- Job: right side rail of the seat frame in a child's folding deck chair. Its rear end is a foot.
- Datum: main pivot axis, x rearward along the rail's centre line.
- Pivot: M6 bolt. An 18 × 1.6 mm washer, 0.5 mm wave washer and 4.6 mm head lie on the inner side and may stand 5 mm proud.
- Cross dowels, 21.9 mm: x = -173, -144.5 and 446, ending 5 mm short of the outer face, unseen from outside.
- Prop dowel, 21.9 mm: rests at x = 106, 238 or 370, axis 18 mm above the centre line. It pushes with up to 560 N, rearward and 47 to 67° below the rail, and must ride out forward.
- Bending: 31 N·m at x = 238.
- Folded, the rail lies between 21.9 mm dowels at x = -221 and 496.5.
- The sling's edge runs 33 mm inside the outer face.
- Outdoor use; 2,000 a year.

The prop's three resting places govern this rail. It is a 48 × 22 mm slat of clear pine, 670 mm long, which leaves at least 12 mm to the dowels at either end when folded.

Each notch is 17 mm deep with a floor of 11.5 mm radius, so the dowel has 0.55 mm of radial play. The thrust lands on the round floor. The front side is a 42° ramp, up which the dowel rides out. Under the notch 31 mm of wood remains: 31 N·m over 3,520 mm³ gives 9 MPa, which clear pine bears with ease.

Sockets 22 mm across and 17 mm deep are bored from the inner face and leave 5 mm of wood outside. A recess 19 mm across and 2 mm deep seats the washer, and the bolt head then stands 4.7 mm proud. A CNC router cuts outline, notches and holes.

CAD program (FreeCAD, mm):

```python
"""Right seat rail."""

from math import cos, radians, sin, sqrt, tan

import FreeCAD as App
import Part
from FreeCAD import Vector

WIDTH = 48
THICK = 22
EDGE_R = 2
END_R = 120  # convex ends
SEAT_SPAN = (-197, 473)
SOCKET_D = 22
SOCKET_DEPTH = 17
DOWEL_INSET, KNEE_INSET = 27, 24  # from the rail's end
PAIR_PITCH = 28.5  # the gap takes the sling's hem, and is too narrow for a child's finger
SEAT_SOCKETS = (SEAT_SPAN[0] + KNEE_INSET, SEAT_SPAN[0] + KNEE_INSET + PAIR_PITCH, SEAT_SPAN[1] - DOWEL_INSET)
NOTCH_FIRST, NOTCH_PITCH = 106, 132
NOTCH_COUNT = 3
NOTCH_R, NOTCH_DEPTH, RAMP_ANGLE = 11.5, 17, 42
NOTCH_Y = WIDTH / 2 - NOTCH_DEPTH + NOTCH_R
NOTCHES = [NOTCH_FIRST + i * NOTCH_PITCH for i in range(NOTCH_COUNT)]
BOLT_HOLE = 6.2
RECESS_D = 19
MAIN_HEAD_RECESS = 2
CROWN = END_R - sqrt(END_R**2 - (WIDTH / 2) ** 2)


def outline(span):
    """A slat's face: along x, with convex ends."""
    start, end = span[0] + CROWN, span[1] - CROWN
    a = Vector(start, -WIDTH / 2, 0)
    b = Vector(end, -WIDTH / 2, 0)
    c = Vector(end, WIDTH / 2, 0)
    d = Vector(start, WIDTH / 2, 0)
    return Part.Face(Part.Wire([
        Part.LineSegment(a, b).toShape(),
        Part.Arc(b, Vector(span[1], 0, 0), c).toShape(),
        Part.LineSegment(c, d).toShape(),
        Part.Arc(d, Vector(span[0], 0, 0), a).toShape(),
    ]))


def slat(span):
    """Its outer face lies on z = 0."""
    body = outline(span).extrude(Vector(0, 0, THICK))
    long_edges = [
        e for e in body.Edges
        if e.Curve.TypeId == "Part::GeomLine" and abs(e.Curve.Direction.x) > 0.99
    ]
    return body.makeFillet(EDGE_R, long_edges)


def arc_point(angle):
    """A point on the notch's round floor."""
    return Vector(NOTCH_R * cos(radians(angle)), NOTCH_R * sin(radians(angle)), 0)


rise = WIDTH / 2 - NOTCH_Y
mouth = NOTCH_R / sin(radians(RAMP_ANGLE)) + rise / tan(radians(RAMP_ANGLE))
ramp_foot = arc_point(270 - RAMP_ANGLE)
floor_end = Vector(NOTCH_R, 0, 0)
floor = Part.Arc(ramp_foot, arc_point(315 - RAMP_ANGLE / 2), floor_end).toShape()
sides = Part.makePolygon([floor_end, Vector(NOTCH_R, rise, 0), Vector(-mouth, rise, 0), ramp_foot])
notch = Part.Face(Part.Wire([floor] + sides.Edges)).extrude(Vector(0, 0, THICK))

rail = slat(SEAT_SPAN)
for x in NOTCHES:
    rail = rail.cut(notch.translated(Vector(x, NOTCH_Y, 0)))

for x in SEAT_SOCKETS:
    rail = rail.cut(Part.makeCylinder(SOCKET_D / 2, SOCKET_DEPTH, Vector(x, 0, THICK - SOCKET_DEPTH)))
rail = rail.cut(Part.makeCylinder(BOLT_HOLE / 2, THICK))
rail = rail.cut(Part.makeCylinder(RECESS_D / 2, MAIN_HEAD_RECESS, Vector(0, 0, THICK - MAIN_HEAD_RECESS)))

result = rail
Part.show(result)
```
